Eight keys and five lamps on a mower's panel need one part that passes on finger pressure and light but keeps rain out (IP24). Datum: the panel's top face, in the middle of the round keys' row; x forward, z up, in millimetres.
- Panel: 3.5 thick, with a 0.5 foil on top.
- Openings: four of 18.6 diameter at x 0; four of 11.6 x 18.6 at x 25, long across the mower; all at y ±13 and ±39. Five of 6.6 diameter at x 46, y 0, ±19, ±38.
- Circuit board below: top face at z −11.8, x −16 to 56, y ±60. Switch tops at z −6.7 under each key.
- Board screw bosses, 6.5 across, at x −11 and 51, y ±55.5.
- Keys must be felt above the foil and must not press a switch at rest.
- 40,000 a year.

Thirteen separate keys and windows would need thirteen seals. One soft moulding, bonded under the panel, closes all the openings at once. It is made of translucent silicone rubber, as is usual for keypads: flexible enough for the keys, and it lets the lamps' light through.

The mat is a 1.5 mm sheet with a 2.2 mm wide frame that stands on the board and fills the height to the panel. Its corners are cut off to clear the screw bosses.

Each key hangs in a web 3 mm wide and 0.65 mm thick. The web is sunk below the bonded face, so glue and panel don't hold it. The keys fit their openings with 0.3 to 0.5 mm all round, taper by 2° and stand 1.1 mm above the foil.

Under each key a 4 mm plunger ends 0.35 mm above its switch, so tolerances don't press it at rest. Under each lamp window a similar peg reaches to 2 mm above the board and guides the light.

The keys are solid: 6.6 mm thick behind a 0.65 mm web. TPE needs no curing, but in TPE the web freezes first in the mould, so the keys can't be packed, and their tops sink or hide voids. Hollowing the keys to 2 mm walls would still leave them behind a thinner web. Silicone rubber cures in a hot mould instead of freezing, so the keys can stay solid, at the price of the curing time.

The mat is bonded with silicone adhesive, because ordinary glues don't hold on silicone. It must be a neutral-curing one: the kind that smells of vinegar gives off acid, which attacks the copper on the circuit board.

The part in CadQuery (millimetres):

```python
"""Keymat, of translucent silicone rubber, bonded under the panel with neutral-curing silicone adhesive.
The brief's datum lies at x 182, y 0, z 200 here; the axes run the same way."""

import cadquery as cq

CHASSIS_WALL = 3.5
PANEL_Z = 200
KEY_Y, ROUND_KEY_X, SQUARE_KEY_X, LAMP_X, LAMP_Y = (-39, -13, 13, 39), 182, 207, 228, (-38, -19, 0, 19, 38)
KEY_D = 18
KEY_W = 11
KEY_L = 18
KEY_R = 2
LAMP_D = 6
MAT_T, KEY_WEB_W, KEY_WEB_T = 1.5, 3, 0.65
BOARD_T = 1.6
KEYS_Z = 186.6
SWITCH_H = 5.1
KEYS_BOARD = (166, 238, -60, 60)
SIDES = (-1, 1)

ROUND_KEYS = [(ROUND_KEY_X, y) for y in KEY_Y]
SQUARE_KEYS = [(SQUARE_KEY_X, y) for y in KEY_Y]
LAMPS = [(LAMP_X, y) for y in LAMP_Y]


def pad(points, r, z0, z1, draft=1.0, grow=0.0):
    """A sketch at z0 with corners of radius r, offset by grow, extruded to z1 and narrowing on the way by the draft."""
    return (
        cq.Workplane("XY", origin=(0, 0, z0))
        .polyline(points).close()
        .offset2D(-r)
        .offset2D(r + grow)
        .extrude(z1 - z0, taper=draft)
    )


def pegs(points, d, z0, z1, draft):
    """Round features of diameter d at z0, narrowing to z1 by the draft."""
    return (
        cq.Workplane("XY", origin=(0, 0, z0))
        .pushPoints(points)
        .circle(d / 2)
        .extrude(z1 - z0, taper=draft)
    )


def keys(z0, z1, grow, draft):
    """Four round keys and four oblong ones."""
    oblong = (
        cq.Workplane("XY", origin=(0, 0, z0))
        .pushPoints(SQUARE_KEYS)
        .rect(KEY_W - 2 * KEY_R, KEY_L - 2 * KEY_R)
        .offset2D(KEY_R + grow)
        .extrude(z1 - z0, taper=draft)
    )
    return pegs(ROUND_KEYS, KEY_D + 2 * grow, z0, z1, draft).union(oblong)


def make_keymat():
    top, back, front = PANEL_Z - CHASSIS_WALL, KEYS_BOARD[0] + 1, KEYS_BOARD[1] - 1
    edge = [(x, s * y) for s in SIDES for x, y in ((back, 46), (back + 10, 55), (front - 10, 55), (front, 46))[::-s]]
    web = top - MAT_T + KEY_WEB_T
    return (
        pad(edge, 3, KEYS_Z + BOARD_T, top)
        .cut(pad(edge, 3, KEYS_Z, top - MAT_T, grow=-2.2))
        .cut(keys(web, top + 1, KEY_WEB_W, -2))  # each key hangs in a thin web that is clear of the panel and its glue
        .union(keys(web, PANEL_Z + 1.6, 0, 2))
        .union(pegs(LAMPS, LAMP_D, web, PANEL_Z + 1.6, 2))
        # plungers and light pipes
        .union(pegs(ROUND_KEYS + SQUARE_KEYS, 4, KEYS_Z + BOARD_T + SWITCH_H + 0.35, web - 0.2, -3))
        .union(pegs(LAMPS, 4, KEYS_Z + BOARD_T + 2, top - 1, -3))
    )


result = make_keymat()
```
